Our robot's rear cover is a 1.2 mm steel sheet, 376 mm wide, and a display opening leaves only a 24 mm strip along its top. It needs something inside that stiffens this strip and hangs the cover, 1.3 kg complete, on two upright teeth.

Heights are from the floor, depths from the cover's outer face. The teeth are 2 mm thick and 10 mm long, centred 24 mm deep and 159 mm either side of the middle. They rise 4.4 mm from shoulders at height 362.8. The cover is offered up 4.7 mm high and then dropped; a deck's underside at 369 limits the lift. A frame tube begins 50 mm deep. The display's frame, behind the sheet, is 212 x 90 mm about height 305. The cover is painted white. 200 a year.

An angle answers both needs: one leg lies flat on the cover, the other reaches inward over the teeth. I laser cut it from the same 1.2 mm DC01 as the cover, so the two spot weld well and are coated together. It has one bend and is 350 mm long.

The level leg rests on the shoulders at 362.8, so its top is at 364. Lifted by 4.7 mm it reaches 368.7 and just passes under the deck. It runs to 36 mm deep, which covers the teeth and stays clear of the frame tube.

Its two slots are 10.4 mm long, so the teeth set the cover's depth within 0.2 mm either way. They are 6 mm wide for a 2 mm tooth, which makes the cover easy to drop on. The upright leg starts at height 338 and is notched 216 mm wide up to 350.5, to clear the display's frame.

The model, in OpenSCAD:

```openscad
/*
Cover lip. Lies inside the rear cover; its level leg passes over the display.

x runs across from the cover's middle, y is the height above the floor, and z = 0 is the cover's outer face, with depths negative.
REAR_X, LIP_X and TOOTH_X are places along the robot; the cover's outer face lies at REAR_X.
*/

$fn = 96;
eps = 0.01;

REAR_X = -330;
SKIN_T = 1.2;
// the angle that stiffens the cover's upper edge and hangs on the teeth
LIP_HALF = 175;
LIP_Z = [338, 364];
LIP_X = -294;
LIP_SLOT = 6;
CATCH_HALF = 160;
TOOTH_X = -306;
TOOTH_L = 10;
TOOTH_PLAY = 0.2;
DISPLAY_Z = 305;
DISPLAY_FRAME = [212, 90];
BRACKET_T = 2;

z0 = LIP_Z[0];
z1 = LIP_Z[1];

// Points of a quarter arc about c, from angle a0 to a1.
function arc(c, r, a0, a1) =
    [for (i = [0 : $fn / 4]) let (a = a0 + (a1 - a0) * i / ($fn / 4)) c + r * [cos(a), sin(a)]];

// Section of a sheet of thickness t bent at an inside radius of t.
module folded(t) {
    bend = [z1 - 2 * t, -3 * t];
    end = REAR_X - LIP_X;
    polygon(concat(
        [[z0, -t]],
        arc(bend, 2 * t, 90, 0),
        [[z1, end], [z1 - t, end]],
        arc(bend, t, 0, 90),
        [[z0, -2 * t]]
    ));
}

module rounded_rectangle(size, r) {
    offset(r = r)
        square([size[0] - 2 * r, size[1] - 2 * r], center = true);
}

module lip() {
    difference() {
        rotate([90, 0, 90])
            linear_extrude(height = 2 * LIP_HALF, center = true)
                folded(SKIN_T);

        // room for the display
        translate([0, DISPLAY_Z, -2 * SKIN_T - eps])
            linear_extrude(height = 2 * SKIN_T + eps)
                rounded_rectangle([DISPLAY_FRAME[0] + 4, DISPLAY_FRAME[1] + 1], 2);

        // slots for the teeth
        for (s = [-1, 1])
            translate([s * (CATCH_HALF - BRACKET_T / 2), z1 - SKIN_T / 2, REAR_X - TOOTH_X])
                cube([LIP_SLOT, SKIN_T + 2 * eps, TOOTH_L + 2 * TOOTH_PLAY], center = true);
    }
}

lip();
```
